Please design the fastener that holds an instrument's aluminium post down in its cast base.

From the underside of the base's socket floor as datum: the floor is 6 mm thick with an 8.4 mm hole. The post stands on top of it, with an M8 thread 16 mm deep in its foot. Access is from below, by spanner, with the base open.

A sensor lead comes up through this joint. Its plug, 4 × 2.8 mm, has to pass through the fastener after tightening. Then a slit nylon bush, 5 mm outside and 23 mm between its collar and its catch, is snapped in to protect the lead.

Tightening torque is 2 N m. The place is dry and the joint is seldom opened. Quantity: 3,000 a year.

A standard M8 bolt blocks the lead, so this one is hollow. The 5 mm bore passes the plug, whose diagonal is 4.9 mm, and takes the bush.

Head and shank together must be 23 mm for the bush to snap in. I split them into a 5 mm head, 13 mm across flats, and an 18 mm shank. Six millimetres cross the floor, which leaves 12 mm in the post, one and a half diameters of thread in aluminium.

The weakest section is the relief below the thread, 6.4 mm outside: π/4 × (6.4² − 5²) = 12.5 mm². At 2 N m the pull is about 2 / (0.2 × 0.008) = 1,250 N, so it carries 100 MPa, which free-cutting brass stands.

Brass C360 comes as hexagon bar and cuts cleanly at such thin walls. The bar gives the head; the shank is turned, threaded and drilled through.

The model, in FreeCAD:

```python
"""Post screw."""

from math import cos, pi, sin

import FreeCAD as App
import Part
from FreeCAD import Vector

POST_SCREW_L, POST_SCREW_HEAD, POST_SCREW_BORE, POST_SCREW_NECK = 18, 5, 5, 6.4


def hexagon(af, z0, z1):
    r = af / 2 / cos(pi / 6)
    points = [Vector(r * cos(k * pi / 3), r * sin(k * pi / 3), z0) for k in range(6)]
    outline = Part.makePolygon(points + points[:1])
    return Part.Face(outline).extrude(Vector(0, 0, z1 - z0))


def rod(d, z0, z1):
    """Round boss or hole from z0 to z1."""
    return Part.makeCylinder(d / 2, z1 - z0, Vector(0, 0, z0))


head = hexagon(13, -POST_SCREW_HEAD, 0)
collar = rod(8, 0, 2)
neck = rod(POST_SCREW_NECK, 2, 4.5)
shank = rod(8, 4.5, POST_SCREW_L - 0.9)
tip = Part.makeCone(4, 3.1, 0.9, Vector(0, 0, POST_SCREW_L - 0.9))
bore = rod(POST_SCREW_BORE, -POST_SCREW_HEAD, POST_SCREW_L)

part = head.multiFuse([collar, neck, shank, tip])
result = part.cut(bore).removeSplitter()
Part.show(result)
```
